- Joins the two tubes of an underwater gripper's housing and carries the lead screw's bearings.
- Datum: the mouth of the rear tube, with distances counted forward. The front tube's mouth is at 2 mm. Both are 36 mm outside, with a 32.4 mm sealing seat 5.5 mm deep and then an M32 x 1 thread 7 mm long.
- Bearings: two thrust bearings, 8 x 16 x 5 mm, with the screw's 3 mm collar between them and 0.1 mm of play. They go in from the rear. The 8 mm screw passes on forward.
- A motor plate, 29.5 mm across, closes the bearings in from behind. It has M2.5 threads 12 mm above and below the axis; its screws are reached from the front.
- A moving nut comes back to 15.5 mm.
- The screw pulls forward, or pushes back, with up to 800 N.
- 30 bar outside; joints drawn to 30 N m. It must come off its last tube for repair.
- 40 a year.

Two equal spigots back to back, with a 2 mm rim between the tubes, make the joint. Turned from 6061-T6, they share one axis with the bearing seat. Hard anodising protects the rim.

Each spigot has a 32.34 mm land with an O-ring groove, a relief, and 6 mm of M32 x 1 thread. It is 12.1 mm long, so the front one ends at 14.1 mm, 1.4 mm before the nut.

The bearing seat is 16 mm across and 13.1 mm deep: two bearings, collar and play. Ahead of it the bore narrows to 12 mm. The shoulder takes the pull: 800 N on 88 mm² is 9 MPa.

Two M2.5 screws run through from the front to the motor plate, their heads sunk 6 mm, and take the push, 400 N each. Two 3.2 mm holes in the front face take a pin spanner, because the thin rim gives no grip once one tube is off.

CAD program (FreeCAD, mm):

```python
"""Gripper bulkhead. z points forward and y up; the brief's datum, the rear tube's mouth, lies at z = 97."""

import FreeCAD as App
import Part
from FreeCAD import Vector

SIDES = (-1, 1)  # the two sides of the axis
CLEAR = {2: 2.4, 2.2: 2.5, 2.5: 2.9, 2.9: 3.3, 3: 3.4, 4: 4.5, 5: 5.5}


def mirrored(points):
    return [(side * x, y) for side in SIDES for x, y in points]


END_PLAY = 0.1
LAND = 4.5
LAND_OVER = 0.4
LAND_PLAY = 0.06
RELIEF = 1.6
PLUG_GROOVE = (1.2, 3.2)
GRIP_D = 36
GRIP_PLUG = (32, 6)
TAIL_L = 7
MOTOR_TUBE_L = 90
SEAM_L = 2
SPANNER_HOLES, SPANNER_HOLE = mirrored([(11, 0)]), (3.2, 4)  # a pin spanner frees the bulkhead from its last tube
PLUG_L = LAND + RELIEF + GRIP_PLUG[1]
SEAM_Z = TAIL_L + MOTOR_TUBE_L
MOTOR_PLATE_SCREWS = [(0, -12), (0, 12)]
SCREW_COLLAR = (12, 3)
THRUST_BEARING = (8, 16, 5)
BEARING_Z = SEAM_Z - PLUG_L
BULKHEAD_BORE = 12
BEARING_STACK = 2 * THRUST_BEARING[2] + SCREW_COLLAR[1]
PLATE_SCREW_SINK = (4.8, 6)


def holes(points, z, d, depth):
    """Cutters that go down from z."""
    return [Part.makeCylinder(d / 2, depth, Vector(x, y, z - depth)) for x, y in points]


def break_edges(part, size, *rims):
    """Chamfers the round edges about z given as (diameter, z)."""
    circles = [e for e in part.Edges if isinstance(e.Curve, Part.Circle)]
    edges = [e for e in circles
             if any(abs(e.Curve.Radius - d / 2) < 0.005 and (e.Curve.Center - Vector(0, 0, z)).Length < 0.005 for d, z in rims)]
    return part.makeChamfer(size, edges)


def plug(size, z, way):
    """A sealed, threaded spigot from the shoulder at z."""
    d, thread = size
    land, end = (d + LAND_OVER - LAND_PLAY) / 2, LAND + RELIEF + thread
    steps = [(land, 0, PLUG_GROOVE[0]), (d / 2 - 1, *PLUG_GROOVE), (land, PLUG_GROOVE[1], LAND),
             (d / 2 - 0.8, LAND, LAND + RELIEF), (d / 2, LAND + RELIEF, end - 0.6)]
    axis = Vector(0, 0, way)
    parts = [Part.makeCylinder(r, stop - start, Vector(0, 0, z + way * start), axis) for r, start, stop in steps]
    parts.append(Part.makeCone(d / 2, d / 2 - 0.6, 0.6, Vector(0, 0, z + way * (end - 0.6)), axis))
    return parts


BULKHEAD_END = SEAM_Z + SEAM_L + PLUG_L


def make_gripper_bulkhead():
    """Joins the two tubes, and takes the lead screw's pull on the shoulder of its bearing seat; the motor plate takes its push."""
    bulkhead = Part.makeCylinder(GRIP_D / 2, SEAM_L, Vector(0, 0, SEAM_Z))
    bulkhead = bulkhead.multiFuse(plug(GRIP_PLUG, SEAM_Z, -1) + plug(GRIP_PLUG, SEAM_Z + SEAM_L, 1)).removeSplitter()
    bulkhead = bulkhead.cut(Part.makeCylinder(THRUST_BEARING[1] / 2, BEARING_STACK + END_PLAY, Vector(0, 0, BEARING_Z)))
    bulkhead = bulkhead.cut(holes([(0, 0)], BULKHEAD_END, BULKHEAD_BORE, BULKHEAD_END))
    bulkhead = break_edges(bulkhead, 0.3, (THRUST_BEARING[1], BEARING_Z))
    bulkhead = bulkhead.cut(holes(MOTOR_PLATE_SCREWS, BULKHEAD_END, CLEAR[2.5], BULKHEAD_END))
    bulkhead = bulkhead.cut(holes(MOTOR_PLATE_SCREWS, BULKHEAD_END, *PLATE_SCREW_SINK))
    bulkhead = bulkhead.cut(holes(SPANNER_HOLES, BULKHEAD_END, *SPANNER_HOLE))
    return bulkhead


result = make_gripper_bulkhead()
Part.show(result)
```
